- A window in the top of a toy's head, over an infrared receiver that must see a 38 kHz handset from all sides.
- The head is two shells that part across the opening. The opening is 8.2 mm square, and the parting lies 2.1 mm behind its front edge.
- Datum: floor of a slot in the rear shell, 12.4 mm wide and 1.3 mm high, which is open toward the parting and runs 6.1 mm back from it. The head's outer skin lies about 4.5 mm above this floor at the parting, and falls to about 4 mm at the opening's front and rear edges.
- Receiver: body 5.1 mm square, its top 1.3 mm above the datum; a lens 3.4 mm across rises 1.4 mm more. It is glued to the window.
- Children's fingers press on it and pick at its edges; it must not come out.
- 100,000 a year, indoor use.

The window must pass infrared and stand up to fingers, which suits opal polycarbonate, injection moulded.

Two wings make it 12 mm wide at the foot and 1.2 mm thick. They slide back into the rear shell's slot, and the front shell then closes the opening. The wings lie under the roof, so nobody can pull the piece out, and it needs no screw or glue of its own.

The block above them is 7.8 mm square at the top, with 1 degree of draft, and ends about flush with the skin. A 0.3 mm chamfer takes off the edge that a nail would catch.

From below, a pocket 5.2 mm square locates the receiver and leaves 1.5 mm of window over it. The lens just clears the pocket's roof, so the receiver looks out from close under the skin and sees to the sides.

CAD program (build123d, mm):

```python
"""Crown insert. x points to the head's front, with the parting at x = 0; z points up, with the datum, the slot's floor, at z = 34.45."""

import math
from build123d import *

PIN_DRAFT = 0.6
LOW = (Align.CENTER, Align.CENTER, Align.MIN)


def rib(x0, x1, y0, y1, z0, z1, draft=PIN_DRAFT, radius=0.0):
    """A block of that size at z0, which widens toward z1; radius rounds its upright corners."""
    with BuildPart() as piece:
        for z, grow in ((z0, 0), (z1, abs(z1 - z0) * math.tan(math.radians(draft)))):
            with BuildSketch(Plane(((x0 + x1) / 2, (y0 + y1) / 2, z))):
                size = abs(x1 - x0) + 2 * grow, abs(y1 - y0) + 2 * grow
                RectangleRounded(*size, radius + grow) if radius else Rectangle(*size)
        loft(ruled=True)
    return piece.part


CROWN_X, CROWN_W, CROWN_TOP, CROWN_WING = -2, 8, 38.7, 34.5  # the square window over the receiver

with BuildPart() as insert:
    with Locations((CROWN_X, 0, CROWN_WING)):
        Box(CROWN_W, 12, 1.2, align=LOW)  # its wings slide into the rear shell
    add(rib(CROWN_X - CROWN_W / 2 + 0.1, CROWN_X + CROWN_W / 2 - 0.1, 0.1 - CROWN_W / 2, CROWN_W / 2 - 0.1, CROWN_TOP, CROWN_WING + 1, 1))
    chamfer(insert.edges().group_by(Axis.Z)[-1], 0.3)
    add(rib(CROWN_X - 2.6, CROWN_X + 2.6, -2.6, 2.6, CROWN_TOP - 1.5, CROWN_WING - 0.1, 1), mode=Mode.SUBTRACT)  # the receiver's pocket

result = insert.part
```
